Job: gather the light of one LED into a core no wider than 6°, for a smoke-piercing hand light.

All heights are along the beam axis from the back of the LED's board. The LED emits from a flat 2 mm² chip at z 2.4. At the rear, a plastic collar of radius 10.88 receives the part; its floor is at z 3.3 and its top at z 4.8. At the front, the bezel leaves a bore of radius 26.4. A rubber lip, inner radius 24, presses back at z 38.4 and holds the part in the collar. Between them the head's bore has a radius of 25.6 or more up to z 35.5, and a metal cup of inner radius 22 reaches up to z 12.

It lives sealed in a warm head and must keep its axis after falls. Mass counts. Make 10,000 a year.

A 6° core from a 2 mm² chip needs a mouth of at least 2/sin²3° = 730 mm², or 30.5 mm across. I use nearly all the room: 47 mm, which gives 3.9° in the ideal case.

The curve is a parabola of 3.5 mm focal length with its focus on the chip. From z 3.3 to 38.4 it catches about 69% of the light.

To save mass it is a thin polycarbonate shell, about 1.8 mm measured radially, moulded over a polished core, lacquered and vacuum-metallised. An even wall keeps sink marks off the mirror.

The neck has a radius of 10.8 mm, 0.08 mm less than the collar, and rests on the collar's floor. The 2.2 mm thick rim has 0.25 mm of play in the bezel, so the collar alone sets the axis. The rim's front is sloped outside the strip that the rubber presses.

CAD program (FreeCAD, mm):

```python
"""Reflector. A thin metallised shell. Its neck sits in the centring ring and its rim within the bezel's ledge."""

from math import sqrt
import FreeCAD as App
import Part
from FreeCAD import Vector

LENS_AT = 39.6
GASKET_FIT = 1.2
GASKET_EYE = 24
LEDGE_AT = LENS_AT - GASKET_FIT
LEDGE_R = 26.4
FOCAL, THROAT, MIRROR_T, RIM_T = 3.5, 3.3, 1.6, 2.2  # parabola
STAR_T = 1.6
LED_H = 0.8
FOCUS = STAR_T + LED_H
COLLAR_R = 10.8
COLLAR_TOP = 4.8


def mirror_r(z):
    return sqrt(4 * FOCAL * (z - FOCUS + FOCAL))


def parabola(low, high, wall=0):
    """The three points of the mirror's curve between two heights, or of the shell's back."""
    a, b = mirror_r(low), mirror_r(high)
    return [
        Vector(a + wall, 0, low),
        Vector((a + b) / 2 + wall, 0, FOCUS - FOCAL + a * b / (4 * FOCAL)),
        Vector(b + wall, 0, high),
    ]


def bezier(points):
    curve = Part.BezierCurve()
    curve.setPoles(points)
    return curve.toShape()


rim, mirror, back = LEDGE_R - 0.25, parabola(THROAT, LEDGE_AT), parabola(COLLAR_TOP + 0.2, LEDGE_AT - RIM_T, 1.1 * MIRROR_T)
collar_lines = Part.makePolygon([
    mirror[0],
    Vector(COLLAR_R, 0, THROAT),
    Vector(COLLAR_R, 0, COLLAR_TOP),
    back[0],
])
rim_lines = Part.makePolygon([
    back[2],
    Vector(rim, 0, LEDGE_AT - RIM_T),
    Vector(rim, 0, LEDGE_AT - 0.8),
    Vector(GASKET_EYE + 1, 0, LEDGE_AT),
    mirror[2],
])
profile = Part.Wire(collar_lines.Edges + [bezier(back)] + rim_lines.Edges + [bezier(mirror[::-1])])
reflector = Part.Face(profile).revolve(Vector(0, 0, 0), Vector(0, 0, 1), 360)

result = reflector
Part.show(result)
```
